In a micro servo's gear train this pinion makes the final reduction to the output. Datum: its lower end, z 0, mm.

- It turns freely on a fixed hardened pin, 1.0 diameter.
- It drives a 27-tooth bronze wheel, module 0.3, 20 degrees, profile shift -0.5, on an axis 5.1 away, from z 1.3 to 3.8.
- It is driven by a separate wheel, 1.0 thick, fixed on it from z 0. That wheel's hole can be shaped to suit.
- Another pinion's end ring, 1.6 diameter, supports it at z 0. The case is at z 4.0, and the pinion needs some end float.
- Torque 0.018 N m rated and 0.045 N m at stall; about 390 rpm under load, greased.
- The shop's finest hob is module 0.3. 200,000 a year.

A 5.1 mm axis distance at module 0.3 leaves 7 teeth beside the wheel's 27. The difficulty is metal between the teeth and the pin. Unshifted, the root would be 1.35 mm across, only 0.165 mm over the 1.02 mm bore. A shift of +0.5 raises it to 1.65 mm and leaves 0.315 mm. The shift also sharpens the tips: at a full addendum they would come to a point, so it is cut to 0.85, which leaves a land of about 0.08 mm.

The teeth carry up to 45 / 1.05 = 43 N at stall, friction included, so it is hobbed from hard-drawn phosphor bronze.

Over the lowest 1.0 mm the same teeth are turned down to 2.3 mm. They key the driving wheel, and the step above is its stop. No separate flat or key is cut.

The length of 3.85 mm leaves 0.15 mm of float. At the top the teeth are coned back to a plain 1.6 mm ring, which rubs on the case instead of the tooth ends.

The part in CadQuery (millimetres):

```python
"""Top pinion."""

import math
import cadquery as cq


class Gear:
    def __init__(self, teeth, face, shift, addendum):
        self.teeth = teeth
        self.face = face
        self.shift = shift
        self.addendum = addendum

    @property
    def tip_d(self):
        return module * (self.teeth + 2 * (self.addendum + self.shift))

    @property
    def root_d(self):
        return module * (self.teeth - 2.5 + 2 * self.shift)

    @property
    def ring_d(self):
        return self.root_d - 0.05


module, pressure_angle, hob_corner, backlash = 0.3, 20, 0.3, 0.015   # each gear's teeth are thinned by the backlash
pinion_form, wheel_form = {"shift": 0.5, "addendum": 0.85}, {"shift": -0.5, "addendum": 1.1}
top_wheel = Gear(26, 1.0, **wheel_form)
top_pinion = Gear(7, 3.85, **pinion_form)
top_seat_d = 2.3
tooth_break = 0.1
end_cone = 0.15
pin_d = 1.0
running_play = 0.02


def gear_outline(gear):
    """Involute teeth on the root fillets that the hob's round corners leave; the first tooth is on +x."""
    alpha, pitch_r, corner = math.radians(pressure_angle), module * gear.teeth / 2, hob_corner * module
    thickness = module * (math.pi / 2 + 2 * gear.shift * math.tan(alpha)) - backlash
    corner_depth = pitch_r - gear.root_d / 2 - corner
    corner_side = (math.pi * module - thickness) / 2 - corner_depth * math.tan(alpha) - corner / math.cos(alpha)

    def on_fillet(slope):
        along = corner_depth * math.tan(slope)
        x, y = along + corner * math.sin(slope), pitch_r - corner_depth - corner * math.cos(slope)
        return math.hypot(x, y), math.pi / gear.teeth - math.atan2(x, y) + (along - corner_side) / pitch_r

    def on_flank(r):
        roll = math.acos(pitch_r * math.cos(alpha) / r)
        return r, thickness / (2 * pitch_r) + math.tan(alpha) - alpha - math.tan(roll) + roll

    def polar(r, angle):
        return r * math.cos(angle), r * math.sin(angle)

    def placed(points, tooth, side):
        return [polar(r, 2 * math.pi * tooth / gear.teeth + side * half) for r, half in points]

    root = [on_fillet((math.pi / 2 - alpha) * (k / 6) ** 0.6) for k in range(7)]
    form_r, tip_r = root[-1][0], gear.tip_d / 2
    flank = [root[-1], *(on_flank(form_r + (tip_r - form_r) * k / 5) for k in range(1, 6))]
    plan = cq.Workplane("XY").moveTo(*placed(root, 0, -1)[0])
    for tooth in range(gear.teeth):
        tip_middle = polar(tip_r, 2 * math.pi * tooth / gear.teeth)
        root_middle = polar(gear.root_d / 2, 2 * math.pi * (tooth + 0.5) / gear.teeth)
        plan = (
            plan
            .spline(placed(root, tooth, -1)[1:], includeCurrent=True)
            .spline(placed(flank, tooth, -1)[1:], includeCurrent=True)
            .threePointArc(tip_middle, placed(flank, tooth, 1)[-1])
            .spline(placed(flank, tooth, 1)[-2::-1], includeCurrent=True)
            .spline(placed(root, tooth, 1)[-2::-1], includeCurrent=True)
            .threePointArc(root_middle, placed(root, tooth + 1, -1)[0])
        )
    return plan.close()


def half_section(*points):
    """A section of (diameter, z) points, to be revolved about z."""
    return cq.Workplane("XZ").polyline([(d / 2, z) for d, z in points]).close()


gear = top_pinion
bore_d = pin_d + running_play
seat_d = top_seat_d
seat_l = top_wheel.face

teeth, over = gear_outline(gear), gear.tip_d + 2 * tooth_break
lower = [(seat_d - 2 * tooth_break, 0), (seat_d, tooth_break), (seat_d, seat_l), (over, seat_l)]
turned = half_section((bore_d, 0), *lower, (over, gear.face - end_cone), (gear.ring_d, gear.face), (bore_d, gear.face))

result = teeth.extrude(gear.face).intersect(turned.revolve(360, (0, 0, 0), (0, 1, 0)))
```
